This is the upright of a robot whose two arms work from a shoulder frame about a metre above the base.

- It stands on a steel foot plate with a 156 x 130 mm opening and ends 961 mm higher, under a welded steel frame. Heights below count from the foot plate.
- Front face: a panel is held at x = ±72, heights 838 and 942 mm, by M4 screws.
- Rear face: four M4 posts at x = ±60, heights 833 and 938 mm, and a battery on two M4 screws at x = ±47, height 886 mm.
- Shells round the upper part leave an opening of 174 x 154 mm.
- Cables of 10 and 7 mm run up inside.
- The arms bring a steady 250 N m forward, and a push raises it to 400. The column may add at most 0.5 mm of sag at the hands, 1,150 mm ahead.
- Quantity: 200 a year.

Stiffness, a way for cables and flat faces for screws all point to a box section. I take 170 x 150 mm with a 4 mm wall in S235, 961 mm long. That is not a stock tube size, so two channels are folded from 4 mm sheet, butt-welded down the middle of the side faces and ground flush there. The corners have a radius of 5 mm inside and 9 mm outside: 2 mm inside, half the sheet's thickness, would be too tight for folding and could crack the bend. The front face stays flat to x = ±76, past its threads. It clears the shells by 2 mm a side and stands wholly on the foot plate, since its inside is 162 x 142 mm.

With these corners its second moment of area is about 8.9 x 10⁶ mm⁴. With 250 N m the top leans 250,000 x 961 / (205,000 x 8.9 x 10⁶) = 0.13 mrad, which is 0.15 mm at the hands. Even 400 N m gives only 3.4 MPa. A round tube would need a saddle under every flat neighbour.

The ten M4 threads are cut straight through the wall. Four millimetres give nearly six turns, enough for a panel, a battery and shell posts. A jig places them. Foot and head are welded on before powder coating, so the coat also covers the seams. The threads are plugged meanwhile, or the powder would clog them.

The part in build123d (millimetres):

```python
"""Column. z = 0 is the floor, 152 mm below the top of the foot plate, on which the column stands. Its middle is at y = 22, and its front faces -y."""

from typing import NamedTuple
from build123d import *

CASTER_H = 82
BALLAST_T = 20
BALLAST_TOP = CASTER_H + BALLAST_T
COLUMN_W, COLUMN_D, COLUMN_WALL, COLUMN_R, COLUMN_Y = 170, 150, 4, 9, 22  # the outside radius leaves 5 inside, for folding
FOOT_T = 25
RISER_T = 25
FOOT_TOP = BALLAST_TOP + RISER_T + FOOT_T
COLUMN_TOP = 1113
COLUMN_FRONT, COLUMN_BACK = COLUMN_Y - COLUMN_D / 2, COLUMN_Y + COLUMN_D / 2
CHEST_PLATE_Z = 1042
BACK_POST_X = 60
BACK_POST_Z = (985, 1090)
BATTERY_Z = 1038
LEAD_IN = 0.5
PITCH = {2.5: 0.45, 3: 0.5, 4: 0.7, 5: 0.8, 6: 1, 8: 1.25, 10: 0.75, 12: 1.75, 20: 1.5}  # M10 and M20 are fine threads
CLEARANCE = {2.5: 2.9, 3: 3.4, 4: 4.5, 5: 5.5, 6: 6.6, 8: 9}
COUNTERBORE, BUTTON_COUNTERBORE = {3: 5.8, 4: 8, 5: 10, 6: 11, 8: 14}, {4: 8.5}
DOWN = (Align.CENTER, Align.CENTER, Align.MAX)


class Holes(NamedTuple):
    """Like holes. Each mouth has its z out of the material. Kinds: drilled, reamed, bored (d is the hole's); tapped, tapped through, clear, countersunk, counterbored (d is the screw's)."""

    kind: str
    d: float
    depth: float
    mouths: list
    seat: float = 0  # how far below the mouth a sunk head lies
    button: bool = False  # the screws have low, wide button heads

    counterbore = property(lambda holes: (BUTTON_COUNTERBORE if holes.button else COUNTERBORE)[holes.d])


def spots(plane, points):
    return [plane.location * Pos(*p) for p in points]


def corners(x, y):
    return [(-x, -y), (x, -y), (x, y), (-x, y)]


def drill(sets):
    """Cuts sets of holes in the part that is being built."""
    for holes in sets:
        with Locations(*holes.mouths):
            d = CLEARANCE[holes.d] if holes.kind in ("clear", "countersunk", "counterbored") else holes.d
            Cylinder(d / 2, holes.depth, align=DOWN, mode=Mode.SUBTRACT)
            if holes.kind == "tapped":
                Cylinder((d - PITCH[d]) / 2, holes.depth + 3 * PITCH[d], align=DOWN, mode=Mode.SUBTRACT)
            elif holes.kind == "reamed":
                Cylinder(d / 2 - 0.1, holes.depth + 0.5, align=DOWN, mode=Mode.SUBTRACT)
            elif holes.kind == "counterbored":
                Cylinder(holes.counterbore / 2, holes.seat, align=DOWN, mode=Mode.SUBTRACT)
            elif holes.kind == "countersunk":
                rim = 1.12 * holes.d + holes.seat
                Cone(1, rim, rim - 1, align=DOWN, mode=Mode.SUBTRACT)
            elif holes.kind == "bored":
                Cone(d / 2 - LEAD_IN, d / 2 + LEAD_IN, 2 * LEAD_IN, align=DOWN, mode=Mode.SUBTRACT)


def rounded(plane, w, h, radius, at=(0, 0)):
    with BuildSketch(plane) as sketch:
        with Locations(at):
            RectangleRounded(w, h, radius)
    return sketch.sketch


WELL = Plane((0, COLUMN_Y, 0))
CHEST_PLATE = Plane((0, COLUMN_FRONT, CHEST_PLATE_Z), x_dir=(1, 0, 0), z_dir=(0, -1, 0))  # its back, on the column
COLUMN_REAR = Plane((0, COLUMN_BACK, 0), x_dir=(-1, 0, 0), z_dir=(0, 1, 0))
CHEST_SCREWS, BACK_POSTS = corners(72, 52), [(side * BACK_POST_X, z) for side in (1, -1) for z in BACK_POST_Z]
BATTERY = (104, 70, 30), [(0, BATTERY_Z)], 94  # on the column's back
BATTERY_SCREWS = [(side * BATTERY[2] / 2, BATTERY_Z) for side in (1, -1)]
COLUMN_HOLES = [Holes("tapped through", 4, COLUMN_WALL, spots(CHEST_PLATE, CHEST_SCREWS)), Holes("tapped through", 4, COLUMN_WALL, spots(COLUMN_REAR, BACK_POSTS)),
                Holes("tapped through", 4, COLUMN_WALL, spots(COLUMN_REAR, BATTERY_SCREWS))]

with BuildPart() as column:
    extrude(rounded(WELL.offset(FOOT_TOP), COLUMN_W, COLUMN_D, COLUMN_R), COLUMN_TOP - FOOT_TOP)
    extrude(rounded(WELL.offset(FOOT_TOP), COLUMN_W - 2 * COLUMN_WALL, COLUMN_D - 2 * COLUMN_WALL, COLUMN_R - COLUMN_WALL), COLUMN_TOP - FOOT_TOP, mode=Mode.SUBTRACT)
    drill(COLUMN_HOLES)

result = column.part
```
